One shaft turns everything in a three-deck rotary switch. Take the front face of the drive plate as datum.

In front of it:
- a bushing, bore 6.38 mm, from 0.2 to 11.85 mm;
- a crescent retaining ring, 0.64 mm thick, made for a 5.6 mm groove, which bears on the bushing's front end;
- a 1/4 inch knob, which needs at least 6 mm beyond that ring.

Behind it:
- the 1.2 mm drive plate and a 0.8 mm spring, lying together. Their holes are 6.38 mm circles cut by two parallel sides 4.81 mm apart;
- three rotors with similar holes, 4.85 mm across the sides, which must slide freely. The last one's hole ends at 28.9 mm.

The spring pushes rearward on the shaft with up to 28 N and has to be fixed to it. This force comes from a ball 7.5 mm off the axis, out from the middle of one flat side; on the opposite side the spring rests on the drive plate as far as 3.3 mm off the axis. The knob may put in 0.8 N·m against the end stops. Indoor use, 20,000 a year.

All five holes have two flat sides, so a single pair of flats drives them all. They are milled 4.75 mm across and open at the rear end, where all five pieces slide on. The shoulder where they begin locates the drive plate.

C45 steel, turned, milled and zinc plated, is strong enough: even a round bar of 4.75 mm, the width across the flats, would see only 16T/πd³ = 38 MPa at 0.8 N·m. The 6.32 mm diameter runs with 0.06 mm of play in the bushing and enters a 1/4 inch knob.

The groove is 0.76 mm wide. Its front wall is 12.49 mm from the shoulder, so the ring sits on the bushing's nose when the spring pushes the shaft back. In front of it 6.8 mm remain for the knob.

Once plate and spring are on, a chisel raises a lug on each flat behind the spring, 2.4 mm wide and 0.7 mm long. The ball pries the spring about its rest on the far side of the plate, so the lug nearer the ball, 2.6 mm off the axis, holds about 28 N × (7.5 + 3.3) / (2.6 + 3.3) = 51 N. In shear that is 51 N / 1.7 mm² = 30 MPa, which C45 carries easily. The flats run 30.7 mm back, past the last rotor.

The model, in OpenSCAD:

```openscad
// Shaft.

$fn = 96;

THREAD_L = 6.35;
FLANGE_H = 2.9;
SHAFT_D = 6.32;  // for 1/4 inch knobs
FLATS = 4.75;
CHAMFER = 0.5;
SHAFT_FRONT = 19.3;  // both lengths count from the shoulder of the flats
SHAFT_REAR = 30.7;  // this end keeps the lathe's centre hole
GROOVE_D = 5.6;
GROOVE_W = 0.76;
CIRCLIP_T = 0.64;
STAKE_W = 2.4;
STAKE_H = 0.45;
STAKE_L = 0.7;
DRIVE_Z = 2.6;
DRIVE_T = 1.2;
SPRING_T = 0.8;
NOSE_Z = -FLANGE_H - THREAD_L;
GROOVE_Z = NOSE_Z - DRIVE_Z - CIRCLIP_T;
staked = true;
eps = 0.01;

module blank() {
    length = SHAFT_FRONT + SHAFT_REAR;
    translate([0, 0, -SHAFT_FRONT])
        hull() {
            cylinder(d = SHAFT_D - 2 * CHAMFER, h = length);
            translate([0, 0, CHAMFER])
                cylinder(d = SHAFT_D, h = length - 2 * CHAMFER);
        }
}

module groove() {
    translate([0, 0, GROOVE_Z])
        difference() {
            cylinder(r = SHAFT_D, h = GROOVE_W);
            translate([0, 0, -eps])
                cylinder(d = GROOVE_D, h = GROOVE_W + 2 * eps);
        }
}

module flats() {
    for (side = [-1, 1])
        translate([side * (FLATS + SHAFT_D) / 2, 0, (SHAFT_REAR + eps) / 2])
            cube([SHAFT_D, SHAFT_D, SHAFT_REAR + eps], center = true);
}

module lugs() {
    translate([-FLATS / 2 - STAKE_H, -STAKE_W / 2, DRIVE_T + SPRING_T])
        cube([FLATS + 2 * STAKE_H, STAKE_W, STAKE_L]);
}

module furrows() {
    for (side = [-1, 1])
        translate([side * FLATS / 2 - STAKE_H, -STAKE_W / 2, DRIVE_T + SPRING_T + STAKE_L])
            cube([2 * STAKE_H, STAKE_W, STAKE_L]);
}

module shaft() {
    difference() {
        union() {
            difference() {
                blank();
                groove();
                flats();
            }
            if (staked) lugs();  // a chisel ploughs a lug up from each flat, against the spring
        }
        if (staked) furrows();
    }
}

shaft();
```
